Each jaw of an excavator grapple swings on a long pin held in two frame plates. This part supports the pin's front end. Positions are measured inward from the plate's outer face.

- The frame plate is 25 mm thick, with a 100.6 mm hole.
- The pin is 69.85 mm in diameter and does not turn in this part.
- The jaw's end washer runs 28 mm in, with 0.5 mm of float on this side. It must rub on this part and not on the plate.
- Load on the pin's end: up to 225 kN across the axis, when the open jaw is pushed hard.
- The bore must line up with its partner 615 mm away after the frame has been welded.
- Grit and water get everywhere.
- 300 a year.

A 25 mm plate alone is too short a seat for this pin, and its hole moves when the frame is welded. So the seat is a turned S355 boss, welded in and then bored in line with its partner.

A 100 mm spigot drops into the plate's hole. It is 27.5 mm long, so it stands 2.5 mm proud inside and gives the washer its own face, with the 0.5 mm of float. Outside, a rim of 122 mm diameter and 25 mm length bears on the plate. It sets the depth and offers a corner for the weld.

Together they give a bore 52.5 mm long. Less its 1 mm lead-ins, the pressure is 225 kN / (70 × 50.5 mm²) = 64 MPa, low for a pin that stands still. The finished bore is 70 mm, which leaves 0.15 mm for fitting the pin.

A boss turned to this finished bore would leave nothing to bore in line once welding has moved it. So the boss is turned with a 64 mm bore. That leaves 3 mm a side, and the 70 mm bore and its lead-ins are cut in the welded frame. The partner needs the same metal to bore, so its designer is asked for a 64 mm bore too.

CAD program (CadQuery, mm):

```python
"""Hinge boss, as turned for welding in. The plate's outer face is z = 0, and inward is -z."""

import cadquery as cq

LEAD_IN = 1
RIM = 2
HINGE_D = 70  # finished bore, cut in the welded frame
BORING = 3  # left on each side for it
HINGE_BOSS = (122, 25, 100, 27.5)


def half_section(*points):
    """The half section (radius, z) of a round piece."""
    return cq.Workplane("XZ").polyline(points).close()


def bore_line(d, z0, z1):
    """A through bore with both lead-ins, from z1 down to z0."""
    r = d / 2
    return [(r + LEAD_IN, z1), (r, z1 - LEAD_IN), (r, z0 + LEAD_IN), (r + LEAD_IN, z0)]


def boss_line(rim_d, rim_l, spigot_d, spigot_l):
    r, s = rim_d / 2, spigot_d / 2
    return [(s - LEAD_IN, -spigot_l), (s, LEAD_IN - spigot_l), (s, 0), (r, 0), (r, rim_l - RIM), (r - RIM, rim_l)]


sizes = HINGE_BOSS
bore = HINGE_D - 2 * BORING

result = half_section(*boss_line(*sizes), *bore_line(bore, -sizes[3], sizes[1])).revolve(360, (0, 0, 0), (0, 1, 0))
```
